The tubes of a small refrigerant evaporator end in open copper mouths on one side. This part links one mouth to the next, so that the refrigerant flows through all the tubes in series.

Requirements:

- 9,000 a year, three in each unit.
- Joins two parallel mouths, level with each other and 20 mm apart between centres. Each has a 5.1 mm bore and 6.0 mm outside diameter.
- Enters each mouth by 6 mm and is torch brazed there. The joint must stay gas-tight for the unit's life.
- R134a at a design pressure of 25 bar.
- The housing wall stands 36 mm in front of the mouths.

The joint decides the diameter. A 5.0 mm tube enters the 5.1 mm bore with 0.1 mm left for filler, so the part needs no flared or swaged ends. It is plain copper tube, cut and bent in one plane. Copper to copper can be brazed with phosphor-copper and no flux.

The mouths' spacing fixes the bend radius at 10 mm, two tube diameters. Each leg has 10 mm of straight tube: 6 mm goes into the mouth and 4 mm stays outside. Only round, unbent tube therefore enters the joint, and the filler can be fed all round it. The bend ends 16.5 mm in front of the mouths, well short of the wall at 36 mm.

With a 0.4 mm wall, 25 bar gives 2.5 x 4.2 / (2 x 0.4) = 13 MPa; annealed copper yields above 30 MPa. The pressure pushes each joint with 2.5 x π / 4 x 5.1² = 51 N. Spread over π x 5 x 6 = 94 mm² of braze, that is 0.5 MPa.

The part in FreeCAD (millimetres):

```python
"""Return bend. The tube's ends lie at x = 0, so the mouths' rims are at x = 6; the bend points toward +x."""

import math

import FreeCAD as App
import Part
from FreeCAD import Vector

SMALL = (5, 0.4, 10)
HAIRPIN = (5.8, 0.5, 10)  # the evaporator's own U-shaped tubes as bent: outside diameter, wall, bend radius; their legs are then expanded to 6.0
HAIRPIN_R = HAIRPIN[2]


def pipe(path, d, wall):
    """Tube along a path that starts in the x direction."""
    start = path.Edges[0].Vertexes[0].Point

    def rod(radius):
        profile = Part.Wire(Part.makeCircle(radius, start, Vector(1, 0, 0)))
        return path.makePipeShell([profile], True, False)

    return rod(d / 2).cut(rod(d / 2 - wall))


def u_bend(leg):
    r = HAIRPIN_R
    c = r * math.cos(math.radians(45))
    low, high = Vector(leg, -r, 0), Vector(leg, r, 0)
    crown = Vector(leg + r, 0, 0)
    return Part.Wire([
        Part.LineSegment(Vector(0, -r, 0), low).toShape(),
        Part.Arc(low, Vector(leg + c, -c, 0), crown).toShape(),
        Part.Arc(crown, Vector(leg + c, c, 0), high).toShape(),
        Part.LineSegment(high, Vector(0, r, 0)).toShape(),
    ])


result = pipe(u_bend(10), *SMALL[:2])
Part.show(result)
```
